- Two of these stand on the roof of a 30 kg scrub deck and carry it on its lifting links.
- Datum: the roof's upper face, and a vertical line through both link pins.
- Pins: 12 mm across, 48 and 138 mm above the roof. They must turn freely and line up with those in the partner, 140 mm away between inner faces.
- The links run close outside each lug, and an actuator pulls on the lower pin between the two.
- The actuator's pull reaches 840 N, shared by both lugs.
- The roof is 2 mm stainless sheet, flat from 108 mm ahead of the pins to 158 mm behind them.
- Water, detergent and grit.
- 400 a year.

The load is modest but the roof is thin, so the foot matters more than the pin holes. Each lug is a flat plate of 5 mm stainless 304, laser-cut and welded to the roof on edge. The same alloy as the roof needs no change of filler and stands the wet.

The foot is 190 mm long, 60 ahead of the pins and 130 behind, and spreads the pull along the sheet. It tapers to 12 mm high at its ends. Above it the plate narrows to a rounded head, 18 mm over the upper pin.

Half of 840 N on a 12 × 5 mm bearing area is 7 MPa, so wear and alignment count, not strength. The 12.2 mm holes are drilled after welding, when the heat can no longer pull the two lugs out of line.

CAD program (build123d, mm):

```python
"""Deck lug, drawn at its height and length in the machine: y runs rearward from the nose, z up from the floor.

The brief's datum, the roof's upper face under the pins, lies at y = 539.1 (DECK_PIN_Y) and z = 122 (SHROUD_TOP). The plate fills x = 0 to 5.
"""

import math
from build123d import *

ADD = Mode.ADD
CUT = Mode.SUBTRACT
LEFT = (1, 0, 0)
BACK = (0, 1, 0)
UP = (0, 0, 1)
SHROUD_TOP = 122
LINK_L = 200
LUG_T = 5
PIN_HOLE = 12.2
DECK_PIVOT_Y = 350
DECK_PIVOT_Z = (235, 325)
DECK_DROP = 65


def sin(a):
    return math.sin(math.radians(a))


def tan(a):
    return math.tan(math.radians(a))


def seat(x, y, z, way=UP, across=None):
    """A place whose z axis points along way."""
    return Plane((x, y, z), x_dir=across or (UP if abs(way[0]) > 0.99 else LEFT), z_dir=way).location


def outline(points):
    """A face from corners (x, y) or (x, y, radius)."""
    corners, edges = [], []
    for k, p in enumerate(points):
        here = Vector(*p[:2])
        a, b = ((Vector(*q[:2]) - here).normalized() for q in (points[k - 1], points[(k + 1) % len(points)]))
        r, half = p[2] if len(p) > 2 else 0, a.get_angle(b) / 2
        corners.append((here + a * (r / tan(half)), here + (a + b).normalized() * (r / sin(half) - r), here + b * (r / tan(half))) if r else (here, None, here))
    for (start, middle, end), following in zip(corners, corners[1:] + corners[:1]):
        if middle is not None:
            edges.append(Edge.make_three_point_arc(start, middle, end))
        if (following[0] - end).length > 1e-6:
            edges.append(Edge.make_line(end, following[0]))
    return Face(Wire(edges))


def prism(face, start, end, axis="z"):
    """A sketch in (x, y), (y, z) or (x, z), extruded along the remaining axis."""
    plane, way = {"z": (Plane.XY, UP), "x": (Plane.YZ, LEFT), "y": (Plane.XZ, BACK)}[axis]
    return Solid.extrude(face.moved(Location(Vector(way) * start) * plane.location), Vector(way) * (end - start))


def pad(face, start, end, axis="z", mode=ADD, at=Location()):
    add(prism(face, start, end, axis).moved(at), mode=mode)


def drill(seats, d, depth, above=0):
    add([Solid.make_cylinder(d / 2, depth + above).moved(s * Pos(0, 0, -depth)) for s in seats], mode=CUT)


DECK_PIN_Y = DECK_PIVOT_Y + math.sqrt(LINK_L ** 2 - DECK_DROP ** 2)
DECK_PIN_Z = [z - DECK_DROP for z in DECK_PIVOT_Z]

top = DECK_PIN_Z[1] + 18
with BuildPart() as lug:
    pad(outline([(DECK_PIN_Y - 60, SHROUD_TOP), (DECK_PIN_Y + 130, SHROUD_TOP), (DECK_PIN_Y + 130, SHROUD_TOP + 12), (DECK_PIN_Y + 35, 165, 30),
                 (DECK_PIN_Y + 16, top, 15), (DECK_PIN_Y - 16, top, 15), (DECK_PIN_Y - 60, SHROUD_TOP + 12)]), 0, LUG_T, "x")
    drill([seat(LUG_T, DECK_PIN_Y, z, LEFT) for z in DECK_PIN_Z], PIN_HOLE, LUG_T)

result = lug.part
```
